One pin forms the thumb's rotation axis on a hand-worn angle sensor. It stays fixed in a bracket's tongue while an arm turns round it, and it holds the sensor's rotor still.

Measure inward from the tongue's outer face. The tongue is printed ABS, 5.5 mm thick, with an eye 12.2 mm across; its hole will be broached to suit your pin. The arm's outer bearing is a 3.00 mm bore from 0.3 to 2.5 mm outside that face. The sensor's rotor sits at 7.2 to 9.1 mm and has a 4 mm bore with a flat, 3.53 mm across. The inner bearing, also 3.00 mm, runs from 10.2 to 12.9 mm, with a 0.3 mm lead-in.

A push on the thumb tilts the arm with 720 N mm. The pin must not slip in the tongue or add play to the reading, and it is assembled from the sensor's side. Sweat may reach it. 100 a year.

Tilting decides the seat in the tongue. ABS is the weak partner, so the seat is 7 mm across and fills the full 5.5 mm: 6 × 720 / (7 × 5.5²) = 20 MPa at the eye's edges, and somewhat more with flat and lead-in counted. At 5 mm across it would be 29 MPa.

The pin is turned from stainless 303, which machines well and rusts far less than plain steel. From the seat it steps down to a 4 mm shaft for the rotor, and each end is a 2.96 mm journal. The bearings take about 57 N each, which bends the shaft at the seat with some 340 N mm, or 54 MPa before the flat is counted. That is low for steel.

One milled flat, 1.53 mm from the axis, serves both seat and rotor. It misses the journals, whose radius is 1.48 mm, so they stay round. Broach the tongue's hole 0.04 mm tighter than the seat: 6.96 mm across, with its flat 1.51 mm from the axis and a 0.3 mm lead-in on the sensor's side. The pin is pressed in dry, which takes up all play, and the flat keeps it from turning.

The shoulders leave 0.1 mm of float at each end. The pin is 14.8 mm long, and its leading edges are chamfered by 0.3 mm.

The part in build123d (millimetres):

```python
"""Long drive pin. It lies along z, inward is -z, and z = 0 is 0.5 outside the tongue's outer face."""

from build123d import *

GAP = 0.3
BOARD_TOP = -9.7
SMALL_BOARD_T = 0.8
BOARD_PLAY = 0.2
JOINT_T = 13.4
BOARD_BACK = BOARD_TOP - SMALL_BOARD_T
LID_FACE = BOARD_BACK - BOARD_PLAY
PIN_D, PIN_FLAT = 4, 3.53  # size for size with the sensor's bore of 4 with a flat at 3.53: a push fit without backlash
JOURNAL_D = 2.96
PIN_SHORT = 0.3
PIN_FLOAT = 0.1  # from the seat's shoulder to the outer bearing's inner end, and as much from the inner shoulder to the inner bearing's lead-in
LEAD_IN = 0.3
ARM_W = 15.4
TONGUE_T = 5.5
LONG_SEAT_D = 7
FORK_FACE = -0.2  # the outer bearing's inner end, along z
TONGUE_TOP = FORK_FACE - GAP


def span(xs, ys, radius=0):
    """A rectangle between two x and two y."""
    with BuildSketch() as sketch:
        with Locations((sum(xs) / 2, sum(ys) / 2)):
            Rectangle(abs(xs[1] - xs[0]), abs(ys[1] - ys[0]))
        if radius:
            fillet(sketch.vertices(), radius)
    return sketch.sketch


LONG_DRIVE_PIN = PIN_SHORT - JOINT_T, LID_FACE, TONGUE_TOP - TONGUE_T, FORK_FACE - PIN_FLOAT, ARM_W - JOINT_T - PIN_SHORT, LONG_SEAT_D


def drive_pin(start, bottom, step, top, end, seat):
    with BuildPart() as pin:
        with BuildSketch(Plane.XZ) as profile:
            add([span((0, JOURNAL_D / 2), (start, end)), span((0, PIN_D / 2), (bottom, step)), span((0, seat / 2), (step, top))])
            leads = [(JOURNAL_D / 2, start), (PIN_D / 2, bottom), (seat / 2, top), (JOURNAL_D / 2, end)]
            chamfer([profile.vertices().sort_by_distance(corner)[0] for corner in leads], LEAD_IN)
        revolve(axis=Axis.Z)
        with Locations((0, PIN_FLAT - PIN_D / 2, start)):
            Box(seat, seat, end - start, align=(Align.CENTER, Align.MIN, Align.MIN), mode=Mode.SUBTRACT)
    return pin.part


result = drive_pin(*LONG_DRIVE_PIN)
```
